- Closes one edge of an eight-sided honeycomb deck and gives the satellite's side panel something to screw into.
- Deck: octagon 1,640 mm across flats, two 1.5 mm aluminium skins 22 mm apart. Eight of these pieces meet at the corners. A 93 mm hole in the deck's middle leaves the core's edge open there.
- Side panel: lies against the deck's edge. Two M5 screws come in square to that edge, 150 mm either side of its middle and halfway between the skins. They reach 16 mm in.
- Potted inserts in the deck begin 26 mm in from the edge.
- Load at launch: up to 270 N across and 90 N along each screw.
- Works in vacuum, next to aluminium skins.
- 32 a year.

The piece has to fill the 22 mm between the skins, carry two threads and stop short of the inserts at 26 mm. A plain bar does all that, so I saw it from 6061 flat bar, the same metal as the skins, so that they grow together.

It is 22 mm high and 20 mm deep. That leaves 6 mm to the nearest insert and lets the screws engage for their full 16 mm, over three diameters, which is ample for 90 N. Both M5 holes go right through, so they are easy to tap. With the screws in, they open only into the honeycomb, so the deck needs a core with pierced cell walls, which lets their air out in vacuum through the hole in the deck's middle.

The ends are mitred at 22.5°. The outer face is 679 mm long, 0.1 mm short of the octagon's corner at each end, which leaves a thin gap for adhesive between neighbours. The top and bottom faces stay plain, because they are bonded to the skins over their whole area.

CAD program (OpenSCAD, mm):

```openscad
// Edge member. Bonded between a deck's skins along each edge; the sides screw into it.

$fn = 96;

SIDE_R = 840;
SIDE_T = 20;
DECK_T = 25;
DECK_SKIN = 1.5;
EDGE_W = 20;
DECK_R = SIDE_R - SIDE_T;
CORNER = tan(22.5);  // half a side of the octagon, per mm of its radius
EDGE_SCREW = 150;
GLUE = 0.1;
eps = 0.01;

outer = DECK_R * CORNER - GLUE;
inner = (DECK_R - EDGE_W) * CORNER - GLUE;
high = DECK_T - 2 * DECK_SKIN;

module holes(points, d, depth) {
    for (p = points)
        translate([-depth - eps, p[0], p[1]])
            rotate([0, 90, 0])
                cylinder(d = d, h = depth + 2 * eps);
}

difference() {
    linear_extrude(high)
        polygon([[-EDGE_W, -inner], [0, -outer], [0, outer], [-EDGE_W, inner]]);
    holes([for (s = [-1, 1]) [s * EDGE_SCREW, high / 2]], 5, EDGE_W);
}
```
